A lithium-polymer pack lies in the wrist of a powered hand and must neither rattle nor be crushed as it ages.
- The pack's top is 24 mm (x) by 43 mm (y).
- A rigid shelf lies 2.2 mm above it. Measured from the pack's centre, the shelf covers x −10.5 to +14 and y −9 to +13 mm.
- The pack is 15.2 mm thick and may swell by a tenth.
- The part fills the gap, keeps the pack pressed down and gives way as it swells. It stays on the pack when the shelf is lifted off.
- Dry, up to about 45 °C.
- 50 a year.

The gap is 2.2 mm today and 0.7 mm once the pack has swollen by 1.5 mm. Only something soft can press at first and still yield that far, so this is a foam pad, 3 mm thick. It goes in squeezed by 0.8 mm, which holds the pack down. The swollen pack squeezes it to less than a quarter of its thickness, so the foam must be soft open-cell polyurethane, of 30 to 60 kg/m³. A closed-cell or dense foam would turn almost solid there and press hard on the pack.

It measures 16 by 20 mm. Centred 2 mm toward +y of the pack's centre, it lies wholly under the shelf, with 1 mm to spare at both ends in y. A pad more than 22 mm long in y would hang over an edge and press on nothing there.

The outline is cut from sheet by laser, which needs no tool. Corners of 2 mm radius are less likely to lift once the pad is glued to the pack.

The model, in build123d:

```python
"""Battery cushion. Origin in the middle of the face that is glued to the pack, 2 mm toward +y of the pack's centre; z toward the shelf."""

from build123d import *

CUSHION, CUSHION_THICK = (16, 20), 3  # foam, squeezed to 2.2 by the frame's shelf: it holds the pack down and lets it swell by a tenth


def both(width):
    return (-width / 2, width / 2)


def round_box(x, y, radius):
    with BuildSketch(mode=Mode.PRIVATE) as shape:
        with Locations((sum(x) / 2, sum(y) / 2)):
            RectangleRounded(x[1] - x[0], y[1] - y[0], radius)
    return shape.face()


face = round_box(*map(both, CUSHION), 2)
thickness = CUSHION_THICK

with BuildPart() as part:
    with BuildSketch():
        add(face)
    extrude(amount=thickness)

result = part.part
```
